A rover's arm is bolted between two upright plates on a turntable. They need a cross member at the front to keep them square; one a year.

Datum: the turning axis, at the top of the base plate on which everything stands. The side plates' inner faces are 115 mm apart, their tops are 93 mm up and their front edges are 25 mm ahead of the axis. Each has two holes for M4 screws, 21 mm ahead of the axis, at heights 77 and 87 mm. Two screw heads, 10.5 mm across, lie on the base 26 mm ahead of the axis at x ±26, and must stay clear. A connector box, 40 mm wide and 30 mm high, begins 15 mm ahead of the axis. On a side slope the loaded arm pushes the plates sideways with 55 N at a height of 82 mm and twists them with 36 N m.

A bar across the top would tie the plates together but not stop them leaning as a pair. I make it a portal that also stands on the base: 115 mm wide and 93 mm high, so it sets the plates' spacing and braces them sideways.

It is laser cut from 8 mm 6061. That thickness leaves 2 mm of metal on each side of an M4 thread in the edge, and keeps the part between the connector box and the front of the plates. The beam is 22 mm deep to hold both threads on each side, 6 and 16 mm below its top. The legs are 10 mm wide, which leaves 95 mm open between them, well clear of the screw heads. Sloping 14 mm gussets stiffen the corners where beam and legs meet. The threads are tapped in a jig after cutting; then it is tumbled and anodised.

CAD program (FreeCAD, mm):

```python
"""Fork bridge."""

import FreeCAD as App
import Part
from FreeCAD import Vector
from math import radians, tan

FORK_W = 115
FORK_H = 101
FORK_FRONT = -25
FORK_BASE_T = 8
BRIDGE_H = 22
BRIDGE_LEG = 10
BRIDGE_GUSSET = 14
FORK_SCREWS = [*((y, FORK_BASE_T / 2) for y in (-12, 40, 92)), *((FORK_FRONT + FORK_BASE_T / 2, FORK_H - h) for h in (6, 16))]
PITCH = {2: 0.4, 3: 0.5, 4: 0.7, 5: 0.8, 6: 1, 8: 1.25}
X = Vector(1, 0, 0)
Z = Vector(0, 0, 1)
SIDES = (1, -1)


def rounded(points, radius, height):
    """A polygonal prism with all its upright edges rounded."""
    corners = [Vector(x, y, 0) for x, y in points]
    prism = Part.Face(Part.makePolygon(corners + corners[:1])).extrude(Z * height)
    return prism.makeFillet(radius, [e for e in prism.Edges if e.BoundBox.ZLength > height / 2])


def tapped(body, places, d, depth):
    """Blind threads: the core hole goes three pitches deeper and ends in the drill's point."""
    core, floor = round(d - PITCH[d], 1), depth + 3 * PITCH[d]
    holes = []
    for point, out in places:
        into = out * -1
        thread = Part.makeCylinder(d / 2, depth, point, into)
        drill = Part.makeCylinder(core / 2, floor - depth, point + into * depth, into)
        tip = Part.makeCone(core / 2, 0, core / 2 * tan(radians(20)), point + into * floor, into)
        holes.append(thread.multiFuse([drill, tip]))
    return body.cut(holes)


def make_fork_bridge():
    """A portal that stands on the base; y = 0 is its top. FORK_H and the screws' heights count from the base plate's underside, 8 mm below its top."""
    half, foot = FORK_W / 2 - BRIDGE_LEG, FORK_BASE_T - FORK_H
    bridge = Part.makeBox(FORK_W, -foot, FORK_BASE_T, Vector(-FORK_W / 2, foot, 0))
    side = [(half, 2 * foot), (half, -BRIDGE_H - BRIDGE_GUSSET), (half - BRIDGE_GUSSET, -BRIDGE_H)]
    bridge = bridge.cut(rounded([*side, *((-x, y) for x, y in side[::-1])], 4, FORK_BASE_T))
    places = [(Vector(s * FORK_W / 2, z - FORK_H, FORK_BASE_T / 2), X * s) for s in SIDES for _, z in FORK_SCREWS[3:]]
    return tapped(bridge, places, 4, 9).removeSplitter()


result = make_fork_bridge()
Part.show(result)
```
